A servo motor has to stand in line with a ball screw, its coupling between them. Measure from the face of the screw's bearing plate, on the screw axis. A bearing flange of 54 mm diameter stands 5 mm out of that face; the screw's end reaches 28 mm. The coupling, 32 mm in diameter, lies from 13 to 47 mm, with clamp screws at 18 and 42 mm, 10 mm off the axis. The motor has a 60 mm square flange, a 50 mm pilot 3 mm high, four M5 holes on a 70 mm circle and a shaft 30 mm long. The plate offers M5 threads on that same circle and two 4 mm dowels on a 64 mm circle, at 30 and 150 degrees. Some units carry a sheet cover, 64 mm wide inside, with M3 screws at 15 and 45 mm. Peak torque is 3.8 N m; 160 a year.

Length comes first: 28 mm of screw and 30 mm of shaft need 58 mm, so the mount is 60 mm long and the two ends stay 2 mm apart. It is milled from a 6061-T6 block, 64 x 60 mm, the width that fits inside the cover.

A 40 mm bore leaves 4 mm round the coupling. At one end a recess of 55 mm diameter, 6 mm deep, clears the bearing flange; at the other a 50 mm seat centres the motor. Two reamed holes on the plate's dowels bring that seat in line with the screw.

Four 5.5 mm holes run right through, so the same long screws clamp motor and mount to the plate. Two 7 mm holes in one side let a key reach the coupling's clamp screws. Four M3 threads take the cover.

CAD program (build123d, mm):

```python
"""Motor mount."""

import math
from build123d import *

UP = (0, 0, 1)
DOWN = (0, 0, -1)
BACK = (0, 1, 0)
ORIGIN, SIDES, CUT = (0, 0, 0), (-1, 1), Mode.SUBTRACT
PITCH = {3: 0.5, 4: 0.7, 5: 0.8, 6: 1, 8: 1.25, 12: 1.75, 16: 2}
CORE = {3: 2.5, 4: 3.3, 5: 4.2, 6: 5, 8: 6.8, 12: 10.2, 16: 14}
CLEAR = {3: 3.4, 4: 4.5, 5: 5.5, 6: 6.6, 8: 9}
LEAD_IN = 0.5
PLATE_T = 22
SUPPORT_PILOT = (36, 17)
SUPPORT_FLANGE = (54, 44, 10)
SUPPORT_ROOM, SUPPORT_L = SUPPORT_FLANGE[0] + 1, SUPPORT_PILOT[1] + SUPPORT_FLANGE[2]
MOTOR = 60
MOTOR_PILOT = 50
MOTOR_CIRCLE = 70
MOUNT = (64, 60)
MOUNT_BORE = 40
COUPLING_AT = 35
COUPLING_SCREWS = (5, 29)
Z_COVER_SCREWS = (15, 45)
SMALL_SLIP = 4.02
DOWEL_DEEP = 10


def ring(d, angles):
    """Points on a bolt circle."""
    return [(d / 2 * math.cos(math.radians(a)), d / 2 * math.sin(math.radians(a))) for a in angles]


MOTOR_HOLES = ring(MOTOR_CIRCLE, range(45, 360, 90))
MOUNT_DOWELS = ring(64, (30, 150))


def facing(point, out, x=None):
    """The place at a point whose z points out."""
    return Plane(point, x_dir=x, z_dir=out).location


def holes(points, out, d, depth):
    """Holes into the face that looks out."""
    with Locations(*(facing(p, out) for p in points)):
        Cylinder(d / 2, depth, align=(Align.CENTER, Align.CENTER, Align.MAX), mode=CUT)


def sunk(points, out, small, large):
    with Locations(*(facing(p, out) for p in points)):
        Cone(small / 2, large / 2, (large - small) / 2, align=(Align.CENTER, Align.CENTER, Align.MAX), mode=CUT)


def tapped(points, out, m, depth):
    """Blind threads, drilled four pitches deeper."""
    holes(points, out, m, depth)
    holes(points, out, CORE[m], depth + 4 * PITCH[m])


def seat(point, out, d, depth):
    """An H7 bore with its lead-in."""
    holes([point], out, d, depth)
    sunk([point], out, d, d + 2 * LEAD_IN)


def reamed(points, out, d, depth=DOWEL_DEEP):
    """Dowel holes."""
    holes(points, out, d, depth)
    sunk(points, out, d, d + 0.6)


def rounded(w, h, r, at=(0, 0)):
    with BuildSketch() as sketch:
        with Locations(at):
            RectangleRounded(w, h, r)
    return sketch.sketch


def along_z(sketch, start, end, mode=Mode.ADD):
    extrude(Plane.XY.offset(start) * sketch, end - start, dir=UP, mode=mode)


def at_z(points, z, offset=(0, 0)):
    return [(x + offset[0], y + offset[1], z) for x, y in points]


w, h = MOUNT
with BuildPart() as mount:
    along_z(rounded(w, MOTOR, 3), 0, h)
    holes([(0, 0, h)], UP, MOUNT_BORE, h)
    seat((0, 0, h), UP, MOTOR_PILOT, 4)
    holes([ORIGIN], DOWN, SUPPORT_ROOM, SUPPORT_L - PLATE_T + 1)
    reamed(at_z(MOUNT_DOWELS, 0), DOWN, SMALL_SLIP)
    holes(at_z(MOTOR_HOLES, h), UP, CLEAR[5], h)
    holes([(10, MOTOR / 2, COUPLING_AT - PLATE_T + z) for z in COUPLING_SCREWS], BACK, 7, MOTOR / 2 - 10)  # for the key of the coupling
    for s in SIDES:
        tapped([(s * w / 2, 0, z) for z in Z_COVER_SCREWS], (s, 0, 0), 3, 6)

result = mount.part
```
